A 260 g battery is strapped on a quadcopter's flat deck and must not slide. At full throttle it presses down with 19.5 N. We need a grippy layer under it, 800 a year.

Positions are from the frame centre, tail at +y. The deck is free from y = -19 to 72. It is at least 30.8 mm wide up to y = 30, and at least 27 mm beyond, including a 0.5 mm chamfer along each upper edge. Two screw heads stand 1.65 mm above it at (±14.6, 25.7), 5.7 mm across; the battery must not rest on them, and they must stay reachable.

Keep the deck's openings clear, to within half a millimetre. On each side these are two slanted windows with corners (9.2, 26.8), (9.2, 20.4), (2, 12.6), (2, 18.7) and (9.9, 12), (9.9, 0.8), (4.8, -5.8), (4.8, 5.2), and a slanted slot with corners (2.4, 50.7), (5.4, 53.9), (8.1, 34.2), (4.7, 30.7) and (2.4, 33), rounded to 0.9 mm. Two more windows lie across the centre line. The front one begins at y = -7.4 between x = -2.8 and 2.8, widens to x = ±5.6 at y = -10 and runs on forward; the rear one lies between y = 55.5 and 65.9, within 3.7 mm of the centre line.

The screw heads set the thickness: 2 mm of rubber holds the battery 0.35 mm above them. EPDM grips and stands weather, and a self-adhesive sheet needs no fasteners.

Round each head I cut a 7 mm clearance, which runs out through the pad's edge. The four slanted windows are repeated in the pad. Behind them it splits into two legs that pass outside the deck's slots and reach almost to y = 60, so a long pack is supported well back. The front ends near y = -11. From y = -4 to 21 the pad is as wide as the deck, so its outer 0.5 mm on each side lies over the chamfer and does not stick. That lip is only a quarter as wide as the rubber is thick, and the rest of the pad holds it.

Between a screw clearance and the nearest window only about 2 mm of rubber is left. That is too narrow for a steel-rule die to cut cleanly, so the pad is laser-cut, which also needs no tool at this volume. Window corners have a 0.9 mm radius.

CAD program (CadQuery, mm):

```python
"""Battery pad."""

import cadquery as cq

PAD_T = 2
WINDOW_R = 0.9
MID_POST_X, MID_POST_Y = 14.6, 25.7
CHEVRONS = [[(9.2, 26.8), (9.2, 20.4), (2, 12.6), (2, 18.7)], [(9.9, 12), (9.9, 0.8), (4.8, -5.8), (4.8, 5.2)]]
PAD_HALF = [(0, 27.2), (8.1, 34.5), (5.8, 60), (10.9, 57), (14.2, 28.5), (15.4, 23.5), (15.4, -4), (8.7, -11), (4.7, -7.3)]
PAD_SCREW_ROOM = 7


def pair(x, y):
    return [(-x, y), (x, y)]


def whole(half):
    """The corners of an outline that is the same on both sides of x = 0."""
    return half + [(-x, y) for x, y in reversed(half) if x]


def plate(corners):
    """A flat plate with rounded corners."""
    return cq.Workplane("XY").polyline(corners).close().extrude(PAD_T).edges("|Z").fillet(WINDOW_R)


pad = plate(whole(PAD_HALF))
for corners in CHEVRONS:
    window = plate(corners)
    pad = pad.cut(window).cut(window.mirror("YZ"))

screw_room = (
    cq.Workplane("XY")
    .pushPoints(pair(MID_POST_X, MID_POST_Y))
    .circle(PAD_SCREW_ROOM / 2)
    .extrude(PAD_T)
)

result = pad.cut(screw_room)
```
